- Lower leg of a 52 kg running robot. Datum: knee axis and leg mid-plane.
- Knee: two tapered roller bearings with cups 42 mm across and 12 mm wide, their backs 10 mm either side of the mid-plane. A 25 mm spacer stands between the cones.
- A rod, 12 mm wide with its bush, pulls on a 12 mm pin 15.7 mm forward and 38.9 mm up, with up to 16 kN.
- Two ankle drives, 58 mm across and 75 mm long, lie crosswise 2 mm forward, 92 and 165 mm down. Their faces are 16 mm from the mid-plane, the upper outward and the lower inward, each with six M3 on a 50 mm circle.
- Ankle, 500 mm down: a cross 38 mm wide on 12 mm pins, in bushes 14 mm outside with 1 mm flanges.
- The ankle rods behind pull 2.0 kN each; the ground pushes with 1.3 kN.
- A 6 mm cable crosses between the drives.
- Outdoors, 30 a year.

Three parallel axes and two drive seats set the job: one milled billet of 7075 keeps them in line.

At the knee, bosses of 46 mm hold the cups. A 28 mm bore clears the spacer. The rod's slot is 13.4 mm wide and its floor curves round the knee axis at 15.5 mm radius, which leaves 1.5 mm of wall over that bore. The pin bridges the slot, held on both sides.

Each ankle drive sits in a 58.1 mm pocket, cut from its own side down to a 4 mm mounting wall. The two pockets enter from opposite sides, so the cranks come out on opposite sides too. About 15 mm of metal remains between them; a 13 mm hole in front of it passes the cable.

Below the drives the beam narrows to 30 mm. It is hollowed from behind with a 22 mm slot, leaving 4 mm side walls and a closed front. It then widens into a fork with a 40.2 mm gap and 11 mm cheeks, which take the cross and its flanged bushes.

CAD program (CadQuery, mm):

```python
"""Left shin."""

import math
import cadquery as cq

SHIN = 500
LEAD_IN, BEARING_FIT = 0.4, 0.01
LARGE_SEAT, LARGE_PROUD = 10, 4  # of the knee drive: z of the mounting face, output face before the bearing
ANKLE_OD, ANKLE_SHOULDER = 58, 39.5
ANKLE_SCREW, ANKLE_CLEAR, ANKLE_CIRCLE, ANKLE_SCREWS = 3, 3.4, 50, 6
THIGH_SEAT = 28.6
LEVER = 42
LEVER_ANGLE = 22
CRANK_T = 8
PIVOT_D = 12
ROD_PIN_LOCK = 13
LEVER_R = 13
KNEE_BEARING = (20, 42, 15)
KNEE_CUP = 12
CUP_Y = 10
CUP_SHOULDER = 36.5
CAGE_ROOM = 2
KNEE_HUB = 46
KNEE_SEAT = KNEE_BEARING[1] - BEARING_FIT
SHIN_HALF, SHIN_WAIST, FORK_IN, FORK_OUT = 20, 15, 20.1, 31.1
ANKLE_DRIVES = {"upper": (2, -92, 1), "lower": (2, -165, -1)}  # x, z, side of the crank (1: outside)
ROD_SLOT = [(-50, -31), (0, 22.8, 15.5), (50, -31)]  # floor of the knee rod's slot
SHIN_CABLE, SHIN_CABLE_D = (22, -128.5), 13
EYE_RELIEF = (-42, -125, 32)  # between the drives, where the lower rod's eye comes with the toe down
MOUNT_T = 4


def polar(r, angle):
    return r * math.cos(math.radians(angle)), r * math.sin(math.radians(angle))


def seat(x, y, z):
    """A workplane on a side face; its Z points out of the material, like a screw's."""
    return cq.Workplane(cq.Plane((x, y, z), (0, 0, 1), (0, math.copysign(1, y), 0)))


def closed(plane, corners):
    """A closed wire from corners that are one point, or the three points of an arc."""
    corners = [[p.toTuple()[:2] for p in corner] for corner in corners]
    wire = plane.moveTo(*corners[0][0])
    for k, corner in enumerate(corners):
        if k:
            wire = wire.lineTo(*corner[0])
        if len(corner) == 3:
            wire = wire.threePointArc(corner[1], corner[2])
    return wire.close()


def outline(plane, points):
    """A wire through points (u, v) or (u, v, corner radius)."""
    corners = []
    for k, point in enumerate(points):
        p, r = cq.Vector(*point[:2]), point[2] if len(point) > 2 else 0
        if not r:
            corners.append([p])
            continue
        a, b = ((cq.Vector(*points[i % len(points)][:2]) - p).normalized() for i in (k - 1, k + 1))
        half = a.getAngle(b) / 2
        corners.append([p + a * (r / math.tan(half)), p + (a + b).normalized() * (r / math.sin(half) - r), p + b * (r / math.tan(half))])
    return closed(plane, corners)


def belt(plane, circles):
    """A wire that runs anticlockwise round circles (u, v, r), as a belt does."""
    circles, normals, corners = [(cq.Vector(u, v), r) for u, v, r in circles], [], []
    for (a, r), (b, s) in zip(circles, circles[1:] + circles[:1]):
        normals.append(math.degrees(math.atan2((b - a).y, (b - a).x) - math.acos((r - s) / (b - a).Length)))
    for k, (centre, r) in enumerate(circles):
        turn = (normals[k] - normals[k - 1]) % 360 - 360 * (r < 0)
        corners.append([centre + cq.Vector(*polar(r, normals[k - 1] + turn * f)) for f in (0, 0.5, 1)])
    return closed(plane, corners)


LEVER_Z, LEVER_X = polar(LEVER, LEVER_ANGLE)
CRANK_Y = THIGH_SEAT - LARGE_SEAT - LARGE_PROUD - CRANK_T
ANKLE_MOUNT_Y = SHIN_HALF - MOUNT_T
ROD_SLOT_W = 2 * CRANK_Y + 0.2
ROD_PIN_SCREW = (LEVER_X, ROD_PIN_LOCK, LEVER_Z + LEVER_R)


def make_left_shin():
    (ux, uz, _), (lx, lz, _) = ANKLE_DRIVES.values()
    flank = [(SHIN_HALF, 70), (SHIN_HALF, -208, 100), (SHIN_WAIST, -260, 100), (SHIN_WAIST, -418, 40), (FORK_OUT, -458, 40), (FORK_OUT, -530)]
    profile = [(LEVER_X, LEVER_Z, LEVER_R), (0, 0, 26), (-50, -42, -29), (ux, uz, 33), (lx, lz, 33), (-66, -222, -40), (0, -SHIN, 18), (324, -330, -300), (lx, lz, 33), (ux, uz, 33)]
    sides = outline(cq.Workplane("YZ", origin=(-50, 0, 0)), flank + [(-p[0], *p[1:]) for p in flank[::-1]]).extrude(100)
    part = belt(cq.Workplane("XZ", origin=(0, 40, 0)), profile).extrude(80).intersect(sides)
    part = part.edges("not(|X or |Y)").fillet(2.5)  # round both side faces

    fork = cq.Workplane("XY").box(100, 2 * FORK_IN, 596 - SHIN).edges("|X").fillet(8.5)
    part = part.cut(fork.translate((0, 0, (36 - SHIN - 560) / 2)))
    hollow = cq.Workplane("XY").box(65, 22, 192).edges("|X").fillet(8.5)
    part = part.cut(hollow.translate((-17.5, 0, -328)))  # hollow from behind
    rod_slot = outline(cq.Workplane("XZ", origin=(0, ROD_SLOT_W / 2, 0)), ROD_SLOT + [(50, 70), (-50, 70)]).extrude(ROD_SLOT_W)
    part = part.cut(rod_slot)
    part = part.copyWorkplane(seat(EYE_RELIEF[0], -SHIN_HALF, EYE_RELIEF[1])).hole(EYE_RELIEF[2], SHIN_HALF - 7.5)

    x, z = SHIN_CABLE
    part = part.copyWorkplane(seat(x, SHIN_HALF, z)).hole(SHIN_CABLE_D, 2 * SHIN_HALF)
    mouths = cq.selectors.BoxSelector((x - 1, -SHIN_HALF - 1, z - 1), (x + 1, SHIN_HALF + 1, z + 1))
    part = part.edges(mouths).chamfer(LEAD_IN)

    for s in (1, -1):
        part = part.copyWorkplane(seat(0, s * SHIN_HALF, 0)).circle(KNEE_HUB / 2).extrude(CUP_Y + KNEE_CUP - SHIN_HALF)
    for s in (1, -1):
        face = seat(0, s * (CUP_Y + KNEE_CUP), 0)
        part = (
            part.copyWorkplane(face)
            .cskHole(KNEE_SEAT, KNEE_SEAT + 2 * LEAD_IN, 90, KNEE_CUP)  # for the cups of two 32004X bearings
            .copyWorkplane(face)
            .hole(CUP_SHOULDER, KNEE_CUP + CAGE_ROOM)
            .copyWorkplane(face)
            .hole(28, CUP_Y + KNEE_CUP)
        )

    part = part.copyWorkplane(seat(LEVER_X, SHIN_HALF, LEVER_Z)).hole(PIVOT_D - 0.06, 2 * SHIN_HALF)
    part = part.copyWorkplane(cq.Workplane("XY", origin=ROD_PIN_SCREW)).hole(4, LEVER_R)

    for x, z, side in ANKLE_DRIVES.values():
        front = seat(x, side * SHIN_HALF, z)
        part = (
            part.copyWorkplane(seat(x, -side * SHIN_HALF, z))
            .hole(ANKLE_OD + 0.1, SHIN_HALF + ANKLE_MOUNT_Y)
            .copyWorkplane(front)
            .hole(ANKLE_SHOULDER, MOUNT_T)
            .copyWorkplane(front)
            .polarArray(ANKLE_CIRCLE / 2, 180 / ANKLE_SCREWS, 360, ANKLE_SCREWS)
            .cskHole(ANKLE_CLEAR, 2.24 * ANKLE_SCREW, 90, MOUNT_T)
        )

    return part.copyWorkplane(seat(0, FORK_OUT, -SHIN)).hole(14, 2 * FORK_OUT)


result = make_left_shin()
```
